Wanted: the small gear on the motor of a toy drone's rotor drive, 240,000 a year.

Distances are from the motor's face, along its shaft. The shaft is 1 mm thick and 5 mm long, with a knurl of 1.08 mm from 1.8 to 4.4 mm; a boss round it reaches 0.5 mm. The gear drives an acetal wheel of 56 teeth, module 0.4, 20°, profile shift −0.3, on centres of 13.4 mm. The wheel's teeth lie from 2.1 to 4.5 mm, and it can float 0.3 mm toward the motor.

The motor gives up to 1.4 mN m at 36,000 rpm, and turns one way only. The mesh runs dry and open to dust, at 0 to 40 °C.

The centres settle the tooth count: 2 × 13.4 / 0.4 − 56 = 11. So few teeth would be badly undercut, so they are shifted outward by 0.3 module, which matches the wheel and lowers the undercut limit from 17 teeth to 12. Eleven is still one short, but on these centres the wheel's tips meet the flanks just outside the base circle, where the involute begins, so that does no harm.

The load is light, 1.4 mN m / 2.2 mm = 0.6 N at the teeth, so a moulded plastic gear will do. I take nylon PA6, because it wears less against acetal than acetal does.

At 3.4 mm long, and pressed on to 1.4 mm from the motor's face, it covers the wheel's 2.4 mm face wherever the wheel floats. The shaft has no stop there, so the pressing tool must set that gap. The bore is 0.99 mm, so the knurl cuts into it and carries the torque without glue. Between bore and tooth roots 1.3 mm of nylon is left, and a little less at the ends. Both ends have a lead-in, so the gear can be pressed on either way round.

The part in FreeCAD (millimetres):

```python
"""Pinion. z = 0 is its end away from the motor, 4.8 mm from the motor's face; z runs toward the motor."""

import math
import FreeCAD as App
import Part
from FreeCAD import Vector

MODULE = 0.4
PINION_TEETH = 11
SHIFT = 0.3
BACKLASH = 0.1
MOTOR_SHAFT = 1
MOTOR_KNURL = 1.08
LEAD_IN = 0.4
CRUSH = 0.09
PINION_H = 3.4


def tan(degrees):
    return math.tan(math.radians(degrees))


def post(d, root, tip, taper):
    """A drafted boss or core pin along z, d across at its tip."""
    height = abs(tip - root)
    return Part.makeCone(d / 2 + height * tan(taper), d / 2, height, Vector(0, 0, root), Vector(0, 0, tip - root))


def gear_outline(teeth, shift):
    """Involute teeth of 20 degrees, the first on +x."""
    pitch, pressure = MODULE * teeth / 2, math.radians(20)
    base, root, tip = pitch * math.cos(pressure), pitch + MODULE * (shift - 1.25), pitch + MODULE * (shift + 0.95)
    half = (MODULE * (math.pi / 2 + 2 * shift * tan(20)) - BACKLASH / 2) / (2 * pitch) + math.tan(pressure) - pressure
    start = max(base, root)

    def flank(r, tooth, side):
        roll = math.acos(min(base / r, 1))
        angle = 2 * math.pi * tooth / teeth + side * (half - math.tan(roll) + roll)
        return Vector(r * math.cos(angle), r * math.sin(angle), 0)

    def line(a, b):
        return Part.LineSegment(a, b).toShape()

    edges = []
    for k in range(teeth):
        if root < start:
            edges.append(line(flank(root, k, -1), flank(start, k, -1)))
        edges.append(Part.Arc(*(flank(r, k, -1) for r in (start, (start + tip) / 2, tip))).toShape())
        edges.append(line(flank(tip, k, -1), flank(tip, k, 1)))
        edges.append(Part.Arc(*(flank(r, k, 1) for r in (tip, (start + tip) / 2, start))).toShape())
        if root < start:
            edges.append(line(flank(start, k, 1), flank(root, k, 1)))
        edges.append(line(flank(root, k, 1), flank(root, k + 1, -1)))
    return Part.Face(Part.Wire(edges))


pinion = gear_outline(PINION_TEETH, SHIFT).extrude(Vector(0, 0, PINION_H))
pinion = pinion.cut(Part.makeCylinder((MOTOR_KNURL - CRUSH) / 2, PINION_H))  # the shaft's knurl cuts into it
pinion = pinion.cut(post(MOTOR_SHAFT - 0.04, PINION_H, PINION_H - LEAD_IN, 25))
pinion = pinion.cut(post(MOTOR_SHAFT - 0.04, 0, LEAD_IN, 25))

result = pinion
Part.show(result)
```
